- Keeps pesticide in a drone's tank when the craft tilts, between the screw cap and the filler neck.
- Datum: the cap's flat roof, on its axis.
- The neck's rim is a flat ring, 100.8 mm inside and 107 mm outside. As drawn, with the cap shut, it stands 1.7 mm below the roof; only the seal stops the cap.
- The flat roof is 107.2 mm across. Round it the cap's recess is 110.6 mm across and ends in a step 0.3 mm lower than the roof. Below the recess begins an M110 × 3 internal thread, about 107 mm at its crests.
- The seal has to stay in the cap when that is taken off, and be replaceable without tools.
- The cap turns on it many times a day.
- Concentrated pesticides with solvents.
- 1,000 a year.

Solvents in the concentrates swell ordinary rubbers, so this is FKM. A flat ring needs no mould: it is die-cut from 2 mm sheet.

With 1.7 mm between roof and rim, the sheet would be squeezed by 0.3 mm, or 15 %. A hand doesn't readily turn the cap that far. The rim's face is 1,010 mm², and FKM of 60 Shore A pushes back with about 1 MPa at 15 %. That makes 1 kN, which takes about 22 N m with a friction of 0.2 at the thread and at the rubber. At an easy 5 N m the force is 230 N and the squeeze about 0.07 mm. That still seals: the rubber presses on the rim with 0.23 MPa, and half a metre of liquid with only 0.005 MPa. But it takes up no more than about 0.1 mm of unevenness in the rim. The neck is welded to the tank on a hot plate, which can warp the rim by more. So the first tanks are to be filled with water and tilted, with the cap at 5 N m. If one weeps, the rim must be faced flat after welding.

The ring is 110.4 mm outside. It lies in the recess with 0.1 mm to spare on each side, and it is wider than the thread's crests below, so it can't fall out with the cap upside down. Its outer 1.6 mm lies against the step, and the rim bends the rest up to the roof. It bends enough to be pushed in or pulled out by hand, without glue.

Inside it measures 98.4 mm, 1.2 mm less than the rim on each side. The rim therefore always lands on rubber, even when the cap sits a little off centre on its thread.

The model, in build123d:

```python
"""Cap seal. z = 0 is its face toward the neck's rim; the cap's roof is at z = 2."""

from build123d import *

NECK_D = 110
CAP_SEAL_T = 2


def outline(corners, radius=0, plane=Plane.XY):
    with BuildSketch() as sketch:
        Polygon(*corners, align=None)
        if radius:
            fillet(sketch.vertices(), radius)
    return plane * sketch.sketch


def turned(profile, axis=Axis.Z, mode=Mode.ADD):
    """Revolves a profile of (diameter, place along the axis)."""
    points = [(d / 2, s) for d, s in profile] if axis == Axis.Z else [(s, d / 2) for d, s in profile]
    revolve(outline(points, plane=Plane.XZ).faces(), axis, mode=mode)


def tube(d, wall, z0, z1):
    turned([(d - 2 * wall, z0), (d, z0), (d, z1), (d - 2 * wall, z1)])


with BuildPart() as seal:
    tube(NECK_D + 0.4, 6, 0, CAP_SEAL_T)

result = seal.part
```
